Square aluminium tubes telescope inside each other to lift a robot arm. Pads between them guide the motion and take up the arm's tilt.

- Gap between tube faces: 3.5 mm, varying slightly from one extrusion to the next. Steel shims from 0.1 to 1 mm, nominally 0.5, lie behind each pad.
- Wanted play with the nominal shim: 0.03 mm.
- The tube that carries the pad has a 5 mm wall, milled to 4.25 mm for half of the pads. It has two 12 mm holes, 54 mm apart, on a line 16 mm from the tube's end. With the nominal shim, nothing may stand out on the far side.
- The narrowest flat face is 111 mm wide.
- Load: up to 2.2 kN on one pad, sliding at 40 mm/s, a few strokes per pallet. Grease is present.
- The pad must stay put while the tubes are nested.
- 1,600 a year.

Thickness is what matters here: 3.5 − 0.5 − 0.03 = 2.97 mm. Acetal slides well on aluminium, and milling it from sheet holds that figure without a mould's shrinkage. The pegs are cut first, then the pad is turned over for its running face.

The face is 108 × 30 mm. That fits the 111 mm flat and stops 1 mm short of the tube's end. The pressure is 2,200 / 3,220 = 0.7 MPa, which is low for acetal.

Two pegs on the back, 54 mm apart, sit in the tube's holes. They are 12.08 mm in diameter, so they grip by 0.08 mm while the tubes are nested. After that the next tube shuts the pad in. They are 4.5 mm long. Behind the nominal shim they reach 4 mm into the wall, 0.25 mm short of the far side where it is thinnest. A 0.5 mm chamfer on their ends starts them in the holes. The pad's corners are rounded to 5 mm.

The model, in build123d:

```python
"""Slide pad. The pegs' grip only serves assembly: in use the next tube shuts the pad in."""

from build123d import *

LEAD_IN = 0.5
TUBE_WALL = 5
PAD_LONG = 108
PAD_HIGH = 30
PAD_T = 2.97
PAD_PEG_D = 12
PAD_PEG_TIGHT = 0.08
PAD_PEG_AT = 27
DOWN = (Align.CENTER, Align.CENTER, Align.MAX)


def outline(points, plane=Plane.XZ):
    """A closed sketch through points; a third number rounds that corner."""
    with BuildSketch() as sketch:
        Polygon(*[p[:2] for p in points], align=None)
        for p in points:
            if len(p) > 2:
                fillet(sketch.vertices().sort_by_distance((p[0], p[1], 0))[0], p[2])
    return plane * sketch.sketch


def prism(sketch, z0, z1, mode=Mode.ADD):
    extrude(Pos(0, 0, z0) * sketch, z1 - z0, (0, 0, 1), mode=mode)


def rounded(long, wide, r, x=0, y=0):
    return outline([(x + a * long / 2, y + b * wide / 2, r) for a, b in ((-1, -1), (1, -1), (1, 1), (-1, 1))], Plane.XY)


with BuildPart() as pad:
    prism(rounded(PAD_HIGH, PAD_LONG, 5), 0, PAD_T)
    with Locations((0, -PAD_PEG_AT), (0, PAD_PEG_AT)):
        Cylinder((PAD_PEG_D + PAD_PEG_TIGHT) / 2, TUBE_WALL - 0.5, align=DOWN)
    chamfer(pad.edges().group_by(Axis.Z)[0], LEAD_IN)

result = pad.part
```
